For the end of a valve's steel lever we need something to hold, 400 a year. Take the lever's shoulder as datum.

The lever is a 12 mm rod up to the shoulder. Beyond it stands a stud 25 mm long: first 3 mm of relief, 8 mm across, then M10 coarse thread. The part must seat on the shoulder and come off by hand, since the line is baked at 150 °C without it.

One bare hand lifts the lever with a few newtons and then swings it with up to 150 N. The hand must not slide off the end, and the part should not feel cold. It may reach 110 mm beyond the shoulder.

It is used some twenty times a day, in halls at 5 to 40 °C, and wiped with alcohol. There is no budget for a mould.

A full hand needs about 90 mm, so the grip is 95 mm long, inside the 110 mm allowed. It widens from 13 mm at the shoulder to 26 mm near the end. The thick end stops the hand slipping off, and a 10 mm high dome closes it.

Black phenolic laminate feels warmer than metal, stands alcohol and can be turned and tapped from rod, so no mould is needed.

The thread is cut straight into it, 28 mm deep in a 33 mm drilling. The 25 mm stud never reaches the bottom, so the face pulls tight on the shoulder, and the tap has room for chips.

At the thin end only 1.5 mm of laminate surrounds the thread. I accept that because the steel stud inside carries the bending there. The long thread spreads the load into thicker material farther out.

CAD program (CadQuery, mm):

```python
"""Grip."""

import math

import cadquery as cq

M10 = 10
M10_CORE = 8.5
GRIP_L, GRIP_NECK_D, GRIP_D, DOME_H = 95, 13, 26, 10
DOME_R = (GRIP_D ** 2 / 4 + DOME_H ** 2) / (2 * DOME_H)
GRIP_TAP, GRIP_DRILL = 28, 33

# point halfway along the dome's arc
half_angle = math.asin(GRIP_D / 2 / DOME_R) / 2
dome_mid = (
    DOME_R * math.sin(half_angle),
    GRIP_L - DOME_R + DOME_R * math.cos(half_angle),
)

grip = (
    cq.Workplane("XZ")
    .lineTo(GRIP_NECK_D / 2, 0)
    .lineTo(GRIP_D / 2, GRIP_L - DOME_H)
    .threePointArc(dome_mid, (0, GRIP_L))
    .close()
    .revolve(360, (0, 0), (0, 1))
    .faces("<Z")
    .workplane()
    .cboreHole(M10_CORE, M10, GRIP_TAP, GRIP_DRILL)
)

result = grip
```
